800,000 a year. Lower half of a drone's folding arm, with the pod round its motor. Datum: pivot axis, x along the arm, floor z = 0, mm.
- Upper half: meets at z 17.4; barrel radius 4.95, beam 7.2 × 5.6 overall, pod radius 4.15 at x 15.5. Its 1.2 peg, 1.5 long, is at (7.2, −1.5). Its barb, 34° wide, reaches radius 4.45 with its top at z 19. Barrel ceiling z 19.25.
- Body lug: z 13.1. Pin: 3 diameter.
- Fixed detent spring: top z 16.25; bumps at ±115° reach radius 3.92 and can give 0.5. Hold the arm at 0° and 110°, free between.
- Open stop: radial face at −40°, radius 5.1 to 6.
- Motor: 6 diameter, cap at z 8.9, two 0.5 wires from the cap to the barrel.
- Rubber foot: 1.6 peg, 3.4 collar from z 5.2.
- Load: 10 N at the pod, sideways or down.

I mould this half in ABS, with the pod, the barrel and the latch in one piece. The pod tapers to z 4.2. Its 1.7 mm hole passes the foot's peg but traps the collar. A ledge 0.15 mm below the motor's cap backs it up when a propeller is pressed on. A narrow duct on the pod's inner side brings the wires up to the hollow beam.

Inside the barrel, two cams rise to a radius of 3.55 mm, so a bump must give 0.37 mm to pass. Each has a steep flank at its stop and a long flat ramp on the other side. Above them a 5.2 mm sleeve runs on the pin and keeps the wires off it.

The latch loop must spring 0.25 mm. Notches behind its 0.9 mm legs free them down to z 15.4, about 3.65 mm below the barb: 1.5 × 0.9 × 0.25 / 3.65² is 2.5% strain, fine for a snap closed once. Rooted at the rim, they would see 12%.

CAD program (FreeCAD, mm):

```python
"""Arm bottom."""

import FreeCAD as App
import Part
from FreeCAD import Vector
import math

DRAFT = 1
SLOPE = math.tan(math.radians(DRAFT))
WALL = 1.0
LEAD_IN = 0.3
ARM_LENGTH = 15.5
FOLD_RANGE = 110  # from radial to folded, anticlockwise
TOP_LUG_Z0 = 20.4
LOW_LUG_Z = 13.1
SHROUD_R = 6
STOP_ANGLE, STOP_H = 40, 3.6
BARREL_R, END_PLAY = 4.95, 0.15
BARREL_Z0, BARREL_Z1 = LOW_LUG_Z + END_PLAY, TOP_LUG_Z0 - END_PLAY
PIN_D2 = 3
PIN_PLAY = 0.2
BARREL_BORE_R, DECK_Z = 3.95, 16.4
SLEEVE_D, SLEEVE_GAP = 5.2, 0.1  # keeps the leads off the pin
BUMP_ANGLE = 115
CAM_R, CAM_LEAD_IN = 3.55, 0.25
CAM_SEAT, CAM_FLANK, CAM_RAMP = 4, 5, 28  # degrees of turn
ARM_SEAM_Z, ARM_W, ARM_H, ARM_ROUND, ARM_WALL = 17.4, 7.2, 5.6, 2.5, 1
CEILING_Z = BARREL_Z1 - ARM_WALL
POD_R, POD_KNEE_Z, POD_TIP_R, POD_TIP_Z = 4.15, 9, 2.7, 4.2
DUCT_W, DUCT_WAY, DUCT_REACH, DUCT_Z = 3.8, 1.5, 5.8, 7.2
LOOP_ANGLE, LOOP_WINDOW, LOOP_T, LOOP_Z1, LOOP_GAP = 68, 40, 0.9, 20, 0.05  # degrees round the pod, outside and inside its legs
LOOP_Z0, LOOP_ROOT_Z = 14, 15.4
BARB_Z = 19
BARB_PLAY = 0.05
PEG_AT, PEG_D, PEG_H, PEG_FIT = (7.2, -1.5), 1.2, 1.5, 0.1
FOOT_D = 1.6
FOOT_COLLAR_D = 3.4
MOTOR_D = 6
MOTOR_Z = 8.9
LEDGE_PLAY = 0.15


def polar(r, angle):
    return r * math.cos(math.radians(angle)), r * math.sin(math.radians(angle))


def polygon(points):
    """A flat face from its corners."""
    return Part.Face(Part.makePolygon(points + points[:1]))


def prism(points, z, height):
    """A polygon (x, y) at z, extruded up or down."""
    return polygon([Vector(x, y, z) for x, y in points]).extrude(Vector(0, 0, height))


def turned(*points):
    """A solid of revolution about z, from the corners (r, z) of its section."""
    return polygon([Vector(r, 0, z) for r, z in points]).revolve(Vector(0, 0, 0), Vector(0, 0, 1), 360)


def crush_socket(d, fit, depth, flats=6):
    """A hole under z = 0 whose flats grip a round peg, with its lead-in."""
    corner_r = (d - fit) / 2 / math.cos(math.pi / flats)
    hole = prism([polar(corner_r, i * 360 / flats) for i in range(flats)], 0, -depth)
    lead_in = Part.makeCone(d / 2 - 0.2, d / 2 + 0.1, LEAD_IN, Vector(0, 0, -LEAD_IN))
    return hole.fuse(lead_in).removeSplitter()


def outline(x0, x1, width, rounding, z):
    """A rectangle at z, centred on the x axis, with round corners if rounding > 0."""
    y = width / 2
    if rounding <= 0:
        return Part.makePolygon([Vector(x0, -y, z), Vector(x1, -y, z), Vector(x1, y, z), Vector(x0, y, z), Vector(x0, -y, z)])
    r = rounding
    centres = (x1 - r, y - r), (x0 + r, y - r), (x0 + r, r - y), (x1 - r, r - y)
    arcs = [Part.makeCircle(r, Vector(cx, cy, z), Vector(0, 0, 1), 90 * i, 90 * i + 90) for i, (cx, cy) in enumerate(centres)]
    edges = []
    for i, arc in enumerate(arcs):
        before = arcs[i - 1]
        edges += [Part.makeLine(before.valueAt(before.LastParameter), arc.valueAt(arc.FirstParameter)), arc]
    return Part.Wire(edges)


def tapered(x0, x1, width, rounding, z0, z1):
    """A rectangle at z0, carried up or down to z1 and narrowing by the draft."""
    inset = abs(z1 - z0) * SLOPE
    return Part.makeLoft([outline(x0, x1, width, rounding, z0),
                          outline(x0 + inset, x1 - inset, width - 2 * inset, rounding - inset, z1)], True, True)


def beam(inset, x0, x1):
    """The lower half of the oval arm."""
    width, height = ARM_W - 2 * inset, ARM_H / 2 - inset
    z0 = ARM_SEAM_Z - height
    half = Part.makeBox(x1 - x0, width, height, Vector(x0, -width / 2, z0))
    edges = [e for e in half.Edges if abs(e.CenterOfMass.z - z0) < 0.01 and abs(abs(e.CenterOfMass.y) - width / 2) < 0.01]
    return half.makeFillet(ARM_ROUND - inset, edges)


def stopped_beam():
    stop = prism([polar(BARREL_R - 0.4, -STOP_ANGLE), polar(SHROUD_R, -STOP_ANGLE), (7.5, 0.7 - ARM_W / 2)], ARM_SEAM_Z, -STOP_H / 2)
    clearance = prism([(0, 0), (0, -9), polar(9, -STOP_ANGLE)], ARM_SEAM_Z - ARM_H, 2 * ARM_H)
    return beam(0, 0, ARM_LENGTH).fuse(stop).removeSplitter().cut(clearance)


def round_pod(angle, *points):
    """A section (r, z) swept through that angle round the pod's outer side."""
    x, y = polar(1, -angle / 2)
    section = polygon([Vector(ARM_LENGTH + r * x, r * y, z) for r, z in points])
    return section.revolve(Vector(ARM_LENGTH, 0, 0), Vector(0, 0, 1), angle)


def leg_reliefs():
    """Two notches in the pod's rim, hidden behind the legs of the latch loop, so that these bend over their whole length"""
    r = POD_R + LOOP_GAP
    section = (r / 2, LOOP_ROOT_Z), (r, LOOP_ROOT_Z), (r, LOOP_Z1), (r / 2, LOOP_Z1)
    return round_pod(LOOP_ANGLE, *section).cut(round_pod(LOOP_WINDOW, *section))


def detent_cams():
    """The two cams in the barrel. At each stop one bump of the spring rests on a cam's steep flank; a long flat leads it back."""
    cams = []
    for seat, side in ((BUMP_ANGLE, -1), (-BUMP_ANGLE - FOLD_RANGE, 1)):
        crest = seat + side * CAM_SEAT
        foot, end = crest - side * CAM_FLANK, crest + side * CAM_RAMP
        corners = [polar(CAM_R, crest), polar(BARREL_BORE_R + 0.01, end), polar(BARREL_R, end), polar(BARREL_R, foot), polar(BARREL_BORE_R + 0.01, foot)]
        cams.append(prism(corners[::-side], BARREL_Z0, DECK_Z - BARREL_Z0))
    return cams


def make_arm_bottom():
    knee_r = POD_R - (ARM_SEAM_Z - POD_KNEE_Z) * SLOPE
    foot_seat, ledge_z = POD_TIP_Z + WALL, MOTOR_Z - LEDGE_PLAY
    loop_r, bearing_r = POD_R + LOOP_GAP, (PIN_D2 + PIN_PLAY) / 2
    pod_at = Vector(ARM_LENGTH, 0, 0)
    duct_x = ARM_LENGTH - DUCT_REACH
    duct = tapered(duct_x, duct_x + 5, DUCT_W, 0.8, ARM_SEAM_Z, DUCT_Z)
    way = tapered(duct_x + ARM_WALL, duct_x + ARM_WALL + 4, DUCT_WAY, 0, ARM_SEAM_Z, DUCT_Z + ARM_WALL)

    loop = round_pod(LOOP_ANGLE, (POD_R - 0.3, LOOP_Z0 - 0.4), (loop_r + LOOP_T, LOOP_ROOT_Z), (loop_r + LOOP_T, LOOP_Z1), (loop_r + 0.2, LOOP_Z1), (loop_r, LOOP_Z1 - 0.35),
                     (loop_r, LOOP_ROOT_Z), (POD_R - 0.3, LOOP_ROOT_Z))
    loop = loop.cut(round_pod(LOOP_WINDOW, (1, 0), (2 * POD_R, 0), (2 * POD_R, BARB_Z + BARB_PLAY), (1, BARB_Z + BARB_PLAY)))

    spring_room = Part.makeCylinder(BARREL_BORE_R, DECK_Z - BARREL_Z0, Vector(0, 0, BARREL_Z0))
    for cam in detent_cams():
        spring_room = spring_room.cut(cam)
    spring_room = spring_room.fuse(Part.makeCone(BARREL_BORE_R + CAM_LEAD_IN, CAM_R - 0.1, 1, Vector(0, 0, BARREL_Z0))).removeSplitter()

    arm = Part.makeCone(BARREL_R - 0.05, BARREL_R, ARM_SEAM_Z - BARREL_Z0, Vector(0, 0, BARREL_Z0))
    arm = arm.fuse(stopped_beam()).removeSplitter()
    pod = turned((0, POD_TIP_Z), (POD_TIP_R, POD_TIP_Z), (knee_r, POD_KNEE_Z), (POD_R, ARM_SEAM_Z), (0, ARM_SEAM_Z))
    pod = pod.makeFillet(0.6, [e for e in pod.Edges if abs(e.CenterOfMass.z - POD_TIP_Z) < 0.01])
    arm = arm.fuse(pod.translated(pod_at)).removeSplitter()
    arm = arm.fuse(duct).removeSplitter()
    arm = arm.cut(leg_reliefs())
    arm = arm.fuse(loop).removeSplitter()

    # Motor pocket with its ledge and lead-in, seat of the foot, ways of the leads
    pocket = turned((0, POD_TIP_Z), (FOOT_D / 2 + 0.05, POD_TIP_Z), (FOOT_D / 2 + 0.05, foot_seat), (FOOT_COLLAR_D / 2 + 0.2, foot_seat), (2.5, ledge_z),
                    (MOTOR_D / 2 + 0.05, ledge_z), (POD_R - ARM_WALL, ARM_SEAM_Z - 0.5), (POD_R - ARM_WALL + 0.15, ARM_SEAM_Z), (0, ARM_SEAM_Z))
    arm = arm.cut(pocket.translated(pod_at))
    arm = arm.cut(beam(ARM_WALL, BARREL_R, ARM_LENGTH - POD_R - 0.05))
    arm = arm.cut(way)

    # Hexagonal crush socket of the peg, pocket of the detent spring, sleeve and bearing of the pin
    boss = Part.makeCylinder(PEG_D / 2 + 0.9, ARM_H / 2, Vector(*PEG_AT, ARM_SEAM_Z - ARM_H / 2))
    boss = boss.common(beam(ARM_WALL / 2, 0, ARM_LENGTH))
    arm = arm.fuse(boss).removeSplitter()
    arm = arm.cut(crush_socket(PEG_D, PEG_FIT, PEG_H + 0.15).translated(Vector(*PEG_AT, ARM_SEAM_Z)))
    arm = arm.cut(spring_room)
    sleeve_z1 = CEILING_Z - SLEEVE_GAP
    arm = arm.fuse(Part.makeCylinder(SLEEVE_D / 2, sleeve_z1 - ARM_SEAM_Z, Vector(0, 0, ARM_SEAM_Z))).removeSplitter()
    arm = arm.cut(Part.makeCylinder(bearing_r, 3, Vector(0, 0, sleeve_z1 - 3)))
    arm = arm.cut(Part.makeCone(bearing_r, bearing_r + LEAD_IN, LEAD_IN, Vector(0, 0, sleeve_z1 - LEAD_IN)))
    return arm.removeSplitter()


result = make_arm_bottom()
Part.show(result)
```
